A suction lifter is set by swinging this lever up 70 degrees, which pulls a stem upward. Shut, it forms half of the grip. Dimensions are from the cross pin's axis with the lever shut; "behind" is the side to which it falls.

The pin is 4 mm thick and 20 mm long, with three ridges that rise to 4.2 mm along its outer half. It is pushed in from one side, plain end first, and must not work out. It passes through an 8 mm square stem that ends 5 mm above it. A flat steel washer, 29 mm across, slopes down 0.6 degrees toward the back. Open, the pin rests 8.5 mm over it; shutting must raise it 4 to 4.7 mm against 500 N and then hold by itself.

The fixed half ends 2.5 mm behind the axis. Match its arch: 120 mm wide, 15 mm deep, top 60 mm up, legs leaning out 20 degrees. Its 5 mm pegs stand 3 mm out, 35 mm either side, 47.3 mm up. Its legs are 36 mm out at 5 mm height. The grip may take 300 N. Yearly need: 100,000.

The stem's pull has to close the lever, not open it, so the cam goes past centre. Two cheeks straddle the stem. Their flanks lie 8.5 mm from the pin and their ends about 12.9 mm. The heel between them peaks at 13.15 mm, 13 degrees before the lever is shut.

Injection-moulded ABS suits the volume, but it dents. Each heel carries 250 N on 5.9 mm of width, so I round it to 3 mm: about 110 MPa on steel, near the limit, and it wants grease. The slot is at least 8.6 mm wide and ends 7 mm above the pin, clear of the stem's tip as it turns.

A closed D, 8.5 mm thick, follows the arch. Its bar thickens toward the cheeks along ramps that clear the fixed legs. Pockets in the mating face and the bar's back prevent sink. Sockets of 5.6 mm take the pegs with play. The pin's bore is blind in the far cheek, so the pin has a floor to stop on. Its ridges bite into the near cheek and keep it from backing out.

The model, in CadQuery:

```python
"""Lever. Built shut, about the pin's axis."""

from math import cos, radians, sin, sqrt, tan
import cadquery as cq

DRAFT, EDGE_R, ROOT_R = 1, 1, 0.5
MARK_D, MARK_DEPTH = 4, 0.2  # ejector marks
FAR = 100  # cuts right through
TOP_DRAFT = 0.6  # the washer's slope, down toward the back
PIN_D = 4
PIN_L = 20
PIN_END = 8.3
CAM_LOW, CAM_HIGH, SWING = 8.5, 13, 70
HEEL_R = 3  # spreads the stem's pull as the heels slide over the washer
FLANK = SWING - TOP_DRAFT
CHEEK_T, CHEEK_GAP, CHEEK_FRONT, CHEEK_MARK = 6, 8.6, -7, -9
CHEEK_KNEE, CHEEK_TAPER = 2.5, 9  # below this height the cheeks' fronts fall back by this angle
FORK = CHEEK_GAP / 2 + CHEEK_T
SLOT_TOP, SLOT_R = 7, 0.8
CORNER, CORNER_R, CROWN_R, LEAN, BAND = (38, 31), 22, 125, 20, 15
MATING_X = 2.5
LEVER_T = 8.5
POCKET_W, POCKET_DEPTH, POCKET_FOOT = 7.5, 4.5, 18.5
FLOOR = 2.7  # of the sockets
POCKET_END = 26
PEG_Y = 35
SOCKET_D = 5.6
BAR_LOW, BAR_HIGH, BAR_R = 5, 16.5, 4
RAMP_Y = 36  # where the bar's ramps end, clear of the fixed legs
BAR_POCKET_Z, BAR_POCKETS = 11, ((2, 15, 5.5, 4), (17.5, 26, 5.5, 4.5), (28, 51.5, 8, 6.3))  # from y, to y, width and floor
LEVER_PARTING = MATING_X + LEVER_T / 2
CROWN_Z = CORNER[1] - sqrt((CROWN_R - CORNER_R) ** 2 - CORNER[0] ** 2)  # centre of the crown's arc


def on_crown(y, inset=BAND / 2):
    """The point at y on the crown, inset from its outer edge."""
    return y, CROWN_Z + sqrt((CROWN_R - inset) ** 2 - y ** 2)


def on_leg(z, inset=BAND / 2):
    """The point at height z on a leg, inset from its outer edge."""
    return CORNER[0] + (CORNER_R - inset) / cos(radians(LEAN)) + (z - CORNER[1]) * tan(radians(LEAN)), z


def corner_ends(inset=BAND / 2):
    """Where the corner's arc meets the leg, and where it meets the crown."""
    return on_leg(CORNER[1] - (CORNER_R - inset) * sin(radians(LEAN)), inset), on_crown(CORNER[0] * (CROWN_R - inset) / (CROWN_R - CORNER_R), inset)


def flank_x(z):
    """The cam's flank, which lies on the washer when the lever is open."""
    return (CAM_LOW + z * cos(radians(FLANK))) / sin(radians(FLANK))


def flipped(point):
    """The same point on the other side of the lever."""
    return -point[0], point[1]


def arch(plane, inset, foot, foot_r):
    """The arch's outline, closed at the height of its foot, with rounded corners there."""
    knee, shoulder = corner_ends(inset)
    sole = (on_leg(foot + foot_r, inset + foot_r)[0], foot)
    ankle = on_leg(foot + foot_r * (1 - sin(radians(LEAN))), inset)
    return (
        plane.moveTo(*flipped(sole))
        .lineTo(*sole)
        .tangentArcPoint(ankle, relative=False)
        .lineTo(*knee)
        .tangentArcPoint(shoulder, relative=False)
        .tangentArcPoint(flipped(shoulder), relative=False)
        .tangentArcPoint(flipped(knee), relative=False)
        .lineTo(*flipped(ankle))
        .tangentArcPoint(flipped(sole), relative=False)
        .close()
    )


def slot(plane, shift):
    """The gap between the cheeks, widened by the shift."""
    side, top, corner_r = CHEEK_GAP / 2 + shift, SLOT_TOP + shift, SLOT_R + shift
    return (
        plane.moveTo(side, -2 * CAM_HIGH)
        .lineTo(side, top - corner_r)
        .tangentArcPoint((side - corner_r, top), relative=False)
        .lineTo(corner_r - side, top)
        .tangentArcPoint((-side, top - corner_r), relative=False)
        .lineTo(-side, -2 * CAM_HIGH)
        .close()
    )


def leg_pocket(plane, shift):
    """A round-ended pocket along the middle of a leg and its corner, narrowed by the shift."""
    half = POCKET_W / 2 - shift
    outer, inner = BAND / 2 - half, BAND / 2 + half
    outer_knee, outer_shoulder = corner_ends(outer)
    inner_knee, inner_shoulder = corner_ends(inner)
    outer_foot = on_leg(POCKET_FOOT - half * sin(radians(LEAN)), outer)
    inner_foot = on_leg(POCKET_FOOT + half * sin(radians(LEAN)), inner)
    return (
        plane.moveTo(*outer_foot)
        .lineTo(*outer_knee)
        .tangentArcPoint(outer_shoulder, relative=False)
        .tangentArcPoint(inner_shoulder, relative=False)
        .tangentArcPoint(inner_knee, relative=False)
        .lineTo(*inner_foot)
        .tangentArcPoint(outer_foot, relative=False)
        .close()
    )


def crown_pocket(plane, shift):
    """A round-ended pocket along the middle of the crown, narrowed by the shift."""
    half = POCKET_W / 2 - shift
    middle_r = CROWN_R - BAND / 2
    outer, inner = BAND / 2 - half, BAND / 2 + half
    outer_end = on_crown(POCKET_END * (middle_r + half) / middle_r, outer)
    inner_end = on_crown(POCKET_END * (middle_r - half) / middle_r, inner)
    return (
        plane.moveTo(*flipped(outer_end))
        .threePointArc(on_crown(0, outer), outer_end)
        .tangentArcPoint(inner_end, relative=False)
        .threePointArc(on_crown(0, inner), flipped(inner_end))
        .tangentArcPoint(flipped(outer_end), relative=False)
        .close()
    )


def tapered(outline, start, end, angle=DRAFT):
    """A solid of that outline from x = start to x = end, its walls shifting by their draft."""
    shift = abs(end - start) * tan(radians(angle))
    first = outline(cq.Workplane("YZ", origin=(start, 0, 0)), 0).val()
    last = outline(cq.Workplane("YZ", origin=(end, 0, 0)), shift).val()
    return cq.Workplane(obj=cq.Solid.makeLoft([first, last], True))


def slab(end):
    """The lever's outline from the parting line to x = end."""
    bar = tapered(lambda plane, shift: arch(plane, shift, BAR_LOW + shift, 2 * EDGE_R - shift), LEVER_PARTING, end)
    opening = tapered(lambda plane, shift: arch(plane, BAND - shift, BAR_HIGH - shift, BAR_R + shift), LEVER_PARTING, end)
    cheeks = (
        cq.Workplane("YZ", origin=(LEVER_PARTING, 0, 0))
        .moveTo(0, -CAM_HIGH)
        .rect(2 * FORK, CAM_HIGH + SLOT_TOP, centered=(True, False))
        .extrude(end - LEVER_PARTING, taper=DRAFT)
    )
    return bar.union(cheeks).cut(opening).cut(tapered(slot, LEVER_PARTING, end))


def ahead_of_bar(shift=0):
    """The room before the lever's ramps and mating face, shifted into the lever."""
    return (
        cq.Workplane("XY", origin=(shift, 0, 0))
        .polyline([(CHEEK_FRONT, FORK), (MATING_X, RAMP_Y), (MATING_X, FAR), (CHEEK_FRONT, FAR)])
        .close()
        .extrude(FAR, both=True)
        .mirror("XZ", union=True)
    )


def faces_front(face):
    return face.normalAt().x < -0.9


back = MATING_X + LEVER_T
taper = cq.Plane(cq.Location((CHEEK_FRONT, 0, CHEEK_KNEE), (0, 1, 0), -90 - CHEEK_TAPER))  # the cheeks' fronts
lever = slab(CHEEK_FRONT).union(slab(back))

# The mating face, and the ramps from it up to the cheeks
lever = (
    lever.cut(ahead_of_bar())
    .cut(cq.Workplane("XY", origin=(MATING_X - BAND, 0, BAR_HIGH + 1)).box(BAND, 2 * FAR, FAR, centered=(False, True, False)))
    .cut(cq.Workplane(taper).box(FAR, FAR, BAND, centered=(True, True, False)))
)
lever = lever.faces(">X").edges().fillet(EDGE_R)
front = [edge for face in lever.faces().filter(faces_front).vals() for edge in face.Edges()]
outer_edges = [edge for edge in front if sum(edge.isSame(other) for other in front) == 1]
lever = lever.newObject(outer_edges).fillet(EDGE_R / 2)

# Cam flanks and heels
flanks = (
    cq.Workplane("XZ")
    .polyline([(flank_x(-BAND), -BAND), (flank_x(BAND), -BAND), (flank_x(BAND), BAND)])
    .close()
    .extrude(FAR, both=True)
)
lever = lever.cut(flanks)
lever = lever.edges("|Y").edges("<Z").fillet(HEEL_R)

# Pockets, with ejector marks on their floors and on the cheeks
pocket_floor = MATING_X + POCKET_DEPTH
in_leg = tapered(leg_pocket, MATING_X, pocket_floor).faces(">X").edges().fillet(EDGE_R)
in_crown = tapered(crown_pocket, MATING_X, pocket_floor).faces(">X").edges().fillet(EDGE_R)
lever = lever.cut(in_leg).cut(in_leg.mirror("XZ")).cut(in_crown)
marks = [on_crown(POCKET_END - 2), on_crown(corner_ends()[1][0] + 1), on_leg(POCKET_FOOT + 1.5)]
lever = lever.cut(
    cq.Workplane("YZ", origin=(pocket_floor, 0, 0))
    .pushPoints(marks + [flipped(mark) for mark in marks])
    .circle(MARK_D / 2)
    .extrude(MARK_DEPTH)
)
cheek_marks = (
    cq.Workplane(taper)
    .pushPoints([(CHEEK_MARK - CHEEK_KNEE, side * (CHEEK_GAP + CHEEK_T) / 2) for side in (-1, 1)])
    .circle(MARK_D / 2)
)
for mark in cheek_marks.vals():
    lever = lever.cut(cq.Workplane(obj=cq.Solid.extrudeLinear(mark, [], cq.Vector(MARK_DEPTH, 0, 0))))

# Sockets for the pegs
for peg_y in (-PEG_Y, PEG_Y):
    socket = tapered(
        lambda plane, shift: plane.moveTo(*on_crown(peg_y)).circle(SOCKET_D / 2 - shift),
        MATING_X,
        MATING_X + LEVER_T - FLOOR,
    )
    lever = lever.cut(socket)
mating = max(
    lever.faces("|X").filter(lambda f: abs(f.Center().x - MATING_X) < 0.1).vals(),
    key=lambda f: f.Area(),
)
lever = lever.newObject([edge for rim in mating.innerWires() for edge in rim.Edges()]).fillet(ROOT_R)

# Ribbed pockets core the bar out from behind; they are shallow at its ends, which the closing torque twists most
for start, end, width, floor in BAR_POCKETS:
    pocket = tapered(
        lambda plane, shift: plane.moveTo((start + end) / 2, BAR_POCKET_Z).slot2D(end - start - 2 * shift, width - 2 * shift),
        back,
        CHEEK_FRONT + floor,
    ).cut(ahead_of_bar(floor))
    pocket = pocket.faces().filter(faces_front).edges().fillet(EDGE_R)
    lever = lever.cut(pocket).cut(pocket.mirror("XZ"))

# The pin's bore, blind in the far cheek
lever = lever.cut(cq.Workplane("XZ", origin=(0, PIN_END, 0)).circle(PIN_D / 2).extrude(PIN_L))

result = lever
```
